Needed: 2,000 a year of a cover that keeps a sliding nut in its channel, in the drive of a robot finger. Take x from the channel's middle and z from the finger's hinge above it.
- The channel is 8.2 mm wide, from z −29.9 to −11.4, in an aluminium housing 15.4 mm wide. The housing has a flat seat on both sides, sunk into its front over that same height, and can be tapped there.
- The nut carries a lug 3.2 mm wide, which sticks out through the cover and travels between z −27.2 and −11.6.
- A link on the lug passes 1.4 mm in front of the seat. It is 6.4 mm wide.
- The link pulls off centre, so the nut tilts and its lower edge presses outward with up to 620 N. That edge travels from z −19.5 to −29.8.
- The nut slides on the cover, greased, in a dry and dusty place.

Only 1.4 mm is free in front of the seat, and the nut pushes with 620 N, so the cover must be thin and very strong. I take full-hard 301 spring strip, 1.2 mm thick, which leaves the link 0.2 mm.

The shape is a plate of 15.4 × 18.1 mm with a slot 3.7 mm wide for the lug, 0.25 mm clear on each side. The slot is open at the top and ends at z −27.5, so the plate stays whole across the bottom, where the nut's edge comes at full travel.

Each lip beside the slot overhangs the channel by 2.25 mm. The nut pushes it off its seat, so only the screws hold it, 2.8 mm from the lip's middle. With 310 N there, spread over 4 mm of strip, it bends at roughly 900 MPa. Full-hard 301 yields at 965 MPa or more and bears this, with little to spare.

Four M1.6 screws of class 12.9 hold it, at x ±5.8 mm, outside the link's path. The plate levers on its outer edges, 1.9 mm beyond them, so at full travel each lower screw is pulled with about 770 N, or 600 MPa. Common stainless screws yield at 450 MPa and would not do. Their heights, z −18.3 and −27.3, follow the stretch where the nut presses. Being flat, it is laser cut without a tool, and the holes are drilled.

CAD program (OpenSCAD, mm):

```openscad
// Nut keeper. Drawn flat as (x, z). It closes the nut's guide, and limits how far the link's pull, which is off centre, bends the drive's lead screw.

$fn = 96;
eps = 0.01;

HOUSING_WIDE = 15.4;
WINDOW_Z = [-29.9, -11.4];
KEEPER_T = 1.2;
KEEPER_SLOT = [3.7, -27.5];
KEEPER_SCREW_D = 1.6;
KEEPER_SCREWS = [for (z = [-27.3, -18.3], x = [-5.8, 5.8]) [x, z]];

half = HOUSING_WIDE / 2;
slot = KEEPER_SLOT[0] / 2;
low = WINDOW_Z[0] + 0.2;
high = WINDOW_Z[1] - 0.2;
corner_r = 1;
slot_r = 0.6;

function polar(r, angle, about = [0, 0]) = about + r * [cos(angle), sin(angle)];

// A quarter turn, from angle start to angle end.
function arc(r, start, end, about) =
    let (steps = $fn / 4)
    [for (i = [0 : steps]) polar(r, start + (end - start) * i / steps, about)];

// Points on the right of the v axis, and their mirror images.
function both_sides(points) = concat(
    points,
    [for (i = [len(points) - 1 : -1 : 0]) [-points[i][0], points[i][1]]]
);

module outline() {
    polygon(both_sides(concat(
        arc(corner_r, -90, 0, [half - corner_r, low + corner_r]),
        arc(corner_r, 0, 90, [half - corner_r, high - corner_r]),
        arc(slot_r, 90, 180, [slot + slot_r, high - slot_r]),
        arc(slot_r, 0, -90, [slot - slot_r, KEEPER_SLOT[1] + slot_r])
    )));
}

module keeper() {
    difference() {
        linear_extrude(KEEPER_T) outline();
        for (p = KEEPER_SCREWS)
            translate([p[0], p[1], -eps])
                cylinder(r = KEEPER_SCREW_D / 2 + 0.1, h = KEEPER_T + 2 * eps);
    }
}

keeper();
```
